A steering crank pushes and pulls a wheel strut through a rod with a ball-jointed end at each side. The two bought rod ends are fixed; the piece between them is wanted.

- Distance between ball centres: 279.7 mm, adjustable at assembly.
- Rod ends: M6 male, right-hand thread at both ends. The stud ends 36 mm from the ball's centre and is threaded from 14 mm outward. A 3 mm lock nut goes on each.
- Load: 2.4 kN in push or pull, when a wheel jams at full drive torque.
- The ball joints let the rod tilt, so it sees no bending from its ends.
- Four a year, for indoor use.

Push decides the diameter. A 10 mm aluminium bar, pinned 280 mm apart, buckles at π² × 69,000 × 491 / 280² = 4.3 kN, which leaves a factor of 1.8. An 8 mm bar would buckle at 1.7 kN and fail.

I saw the rod from 6061-T6 round bar to 235.7 mm. Each end then lies 22 mm from its ball's centre. That leaves room for the lock nut and some spare thread for adjustment, and puts 14 mm of stud into the rod. The M6 threads are 17 mm deep, so the studs do not bottom.

Around the thread 50 mm² of metal remains, and 2.4 kN gives 48 MPa there. With the same thread hand at both ends, length is set before the joints are bolted down, by half turns of a rod end, 0.5 mm each. The rod is deburred and anodised black.

The part in FreeCAD (millimetres):

```python
"""Tie rod."""

import math
import FreeCAD as App
import Part
from FreeCAD import Vector

PITCH = {2: 0.4, 2.5: 0.45, 3: 0.5, 4: 0.7, 5: 0.8, 6: 1, 8: 1.25, 10: 1.5, 12: 1.75}
WHEELBASE = 530
KINGPIN_X = 195
ROD_ENDS = {6: (12.7, 9, 20, 6.75, 36, 22), 10: (19.05, 14, 28, 10.5, 48, 30)}  # ball, its width, eye, its width, to the stud's end, to the rod's end
STEER_X = 235
STEER_ARM = 45
TIE_D = 10
CRANK_PINS = {-1: (44, 12), 1: (-42, 0)}  # front and rear, on the left crank: both wheels of a side steer alike within 0.5 degrees
TIE_LENGTHS = {e: math.dist((STEER_X + x, y), (KINGPIN_X + STEER_ARM, e * WHEELBASE / 2)) for e, (x, y) in CRANK_PINS.items()}


def tapped(body, places, d, depth):
    """Blind threads; the tap drill runs on by two pitches and ends in its point."""
    core, end = d - PITCH[d], depth + 2 * PITCH[d]
    thread = Part.makeCylinder(d / 2, depth + 0.5, Vector(0, 0, -depth))
    drill = Part.makeCylinder(core / 2, end, Vector(0, 0, -end))
    point = Part.makeCone(0, core / 2, 0.3 * core, Vector(0, 0, -end - 0.3 * core))
    tool = thread.multiFuse([drill, point])
    for p in places:
        body = body.cut(tool.transformed(p.toMatrix()))
    return body


length = TIE_LENGTHS[-1]

start = ROD_ENDS[6][5]
end = length - start
rod = Part.makeCylinder(TIE_D / 2, end - start, Vector(0, 0, start))
rod = tapped(rod, [
    App.Placement(Vector(0, 0, end), App.Rotation()),
    App.Placement(Vector(0, 0, start), App.Rotation(Vector(1, 0, 0), 180)),
], 6, 17)

result = rod
Part.show(result)
```
